This hollow shaft carries and locates one side of a turntable's tilting cradle. Distances run outward from the cradle's seat face.

- Cradle: 40 bore, six M5 threads on a 56 circle from 30°, 4 mm dowel at radius 28, 180°.
- Fixed sleeve: begins at 14, bore 46.5.
- Bearing pair, bore 40: 17 to 47, shoulder up to 46.5.
- Nut M40 × 1.5: 47 to 55.
- Encoder hub, bore 38: starts at 56, seats on the shaft's end at 61; four M3 screws on a 31 circle from 45°, 3 mm dowel at radius 15.5, 180°.
- Slip ring, 22 across: enters from outside as far as 12. Its rubber coupling, 24.6 across before pressing in, sits at 3 to 9, and cables pass on inward.

It is fitted through an 84 bore. Load 210 N radially, 350 N axially, 50 rpm, indoors. 60 a year.

The slip ring settles the size. Its 22 mm body needs a 24 bore, which leaves 8 mm of wall under the 40 journal and 6.8 at the thread relief. Strength isn't the limit: 210 N at the bearings' middle, 32 mm out, stresses the 45.5 section by under 1 MPa.

It is turned from tempered 42CrMo4. Journal, shoulder, end, pilot and flange face are ground between centres, so the bearings and encoder share one axis. The step from the thread down to the end lies at 55.5. At 56 it would be level with the encoder hub's face, and the hub could land on the step instead of on the ground end. Standing back, it gives the hub half a millimetre of room and still leaves thread under the whole outer end of the nut.

The flange is 70 across, which passes the 84 bore, and 10 thick. Its screw heads are sunk 5.5; standing proud they would reach 15 and strike the fixed sleeve at 14. The 45.5 shoulder runs half a millimetre inside the sleeve's lip as a dust labyrinth.

The bore steps down to 22 at 3, giving the coupling a stop and still passing the cables.

The part in CadQuery (millimetres):

```python
"""Left trunnion."""

import math
import cadquery as cq

PITCH = {2: 0.4, 2.5: 0.45, 3: 0.5, 4: 0.7, 5: 0.8, 6: 1, 8: 1.25, 10: 1.5, 16: 1.5, 20: 1.5}  # M16 and M20 are fine
TAP_DRILL = {2: 1.6, 2.5: 2.05, 3: 2.5, 4: 3.3, 5: 4.2, 6: 5, 8: 6.8, 10: 8.5, 16: 14.5, 20: 18.5}
CLEARANCE = {2: 2.4, 2.5: 2.9, 3: 3.4, 4: 4.5, 5: 5.5, 6: 6.6, 10: 11}
COUNTERBORE = {4: 8, 5: 9.5, 6: 11, 10: 25}
DRILL_POINT, REAM_STOCK, REAM_RUN_OUT = 140, 0.2, 1.5
SLIP = 0.02
PIN_PRESS = 0.02
LEAD_IN = 0.5


def polar(r, angle):
    return (r * math.cos(math.radians(angle)), r * math.sin(math.radians(angle)))


def circle_of(d, count, start=0):
    return [polar(d / 2, start + 360 * k / count) for k in range(count)]


SEAT_OUT = 188
CHEEK_BORE = 40
TILT_BEARING = (40, 62, 12, 6.35, 18)
RACE_W, SPACER_W, RING_LAND = 12, 6, 6.5  # the shoulder is RING_LAND - 1 larger across than the journal
PAIR_W = 2 * RACE_W + SPACER_W
NUT_W = 8
RELIEF_W = 3.15
RELIEF = 2.4
RELIEF_UNDER = 1.5
CAPSULE_HEAD_H = 7
CAPSULE_SHAFT_L = 10
TILT_CAPSULE = 68
SHAFT_BORE, SHAFT_STEP, SHAFT_END_D, HUB_GRIP, HUB_T = 24, 22, 38, 5, 12
HUB_SCREWS = circle_of(31, 4, 45)
HUB_PIN = [(-15.5, 0)]
DECK_DROP = 1
TILT_POST = 20
FLANGE_D, FLANGE_T, PILOT_L = 70, 10, 5
TRUNNION_SCREWS, TRUNNION_PIN = circle_of(56, 6, 30), [(-28, 0)]
LEFT_RACE = 205
LEFT_NUT = LEFT_RACE + PAIR_W
LEFT_HUB = LEFT_NUT + NUT_W + 1
LEFT_DECK = LEFT_HUB + HUB_T - DECK_DROP
LEFT_CAPSULE = LEFT_DECK + TILT_POST - CAPSULE_HEAD_H
LEFT_COUPLING = LEFT_CAPSULE - TILT_CAPSULE - CAPSULE_SHAFT_L + 1


def outline(points):
    """(diameter, z) corners of a turned section; a third figure chamfers that corner."""
    out = []
    for k, (d, z, *edge) in enumerate(points):
        if not edge:
            out.append((d / 2, z))
            continue
        for other in (points[k - 1], points[(k + 1) % len(points)]):
            run = math.hypot((other[0] - d) / 2, other[1] - z)
            out.append((d / 2 + (other[0] - d) / 2 * edge[0] / run, z + (other[1] - z) * edge[0] / run))
    return out


def blind_hole(d, depth, bore, drilled):
    """Cutter for a finished hole over its longer, pointed drill hole; the mouth is at the origin."""
    point = bore / 2 / math.tan(math.radians(DRILL_POINT / 2))
    return (
        cq.Workplane("XZ")
        .polyline([(0, 0), (d / 2, 0), (d / 2, -depth), (bore / 2, -depth), (bore / 2, -drilled), (0, -drilled - point)])
        .close()
        .revolve(360, (0, 0, 0), (0, 1, 0))
    )


JOURNAL_D = TILT_BEARING[0]
RELIEF_START = LEFT_NUT - RELIEF_UNDER
THREAD_END = LEFT_NUT + NUT_W + LEAD_IN
SHAFT_END = LEFT_HUB + HUB_GRIP

LEFT_TRUNNION = [
    (CHEEK_BORE - SLIP, SEAT_OUT - PILOT_L, LEAD_IN),
    (CHEEK_BORE - SLIP, SEAT_OUT),
    (FLANGE_D, SEAT_OUT, LEAD_IN),
    (FLANGE_D, SEAT_OUT + FLANGE_T, LEAD_IN),
    # Shoulder, seat of a bearing pair, relief, locknut thread and the step down to the end.
    (JOURNAL_D + RING_LAND - 1, SEAT_OUT + FLANGE_T),
    (JOURNAL_D + RING_LAND - 1, LEFT_RACE),
    (JOURNAL_D, LEFT_RACE),
    (JOURNAL_D, RELIEF_START),
    (JOURNAL_D - RELIEF, RELIEF_START),
    (JOURNAL_D - RELIEF, RELIEF_START + RELIEF_W),
    (JOURNAL_D, RELIEF_START + RELIEF_W),
    (JOURNAL_D, THREAD_END, LEAD_IN),
    (SHAFT_END_D - SLIP, THREAD_END),  # the step stands back from the encoder hub, which seats on the shaft's end
    (SHAFT_END_D - SLIP, SHAFT_END, LEAD_IN),
    (SHAFT_BORE, SHAFT_END, LEAD_IN),
    (SHAFT_BORE, LEFT_COUPLING),
    (SHAFT_STEP, LEFT_COUPLING),
    (SHAFT_STEP, SEAT_OUT - PILOT_L, 1),
]

result = (
    cq.Workplane("XZ", origin=(0, 0, -SEAT_OUT))
    .polyline(outline(LEFT_TRUNNION))
    .close()
    .revolve(360, (0, 0, 0), (0, 1, 0))
)

# Flange screws and dowel
flange_face = cq.Workplane("XY", origin=(0, 0, FLANGE_T))
result = (
    result.copyWorkplane(flange_face)
    .pushPoints(TRUNNION_SCREWS)
    .cboreHole(CLEARANCE[5], COUNTERBORE[5], 5.5, depth=FLANGE_T)
)
result = result.copyWorkplane(flange_face).pushPoints(TRUNNION_PIN).hole(4 + SLIP, FLANGE_T)

# Tapped holes and pin hole in the shaft's end
screw_hole = blind_hole(3, 7, TAP_DRILL[3], 7 + 3 * PITCH[3])
for x, y in HUB_SCREWS:
    result = result.cut(screw_hole.translate((x, y, SHAFT_END - SEAT_OUT)))

pin_hole = blind_hole(3 - PIN_PRESS, 5.5, 3 - REAM_STOCK, 5.5 + REAM_RUN_OUT)
for x, y in HUB_PIN:
    result = result.cut(pin_hole.translate((x, y, SHAFT_END - SEAT_OUT)))
```
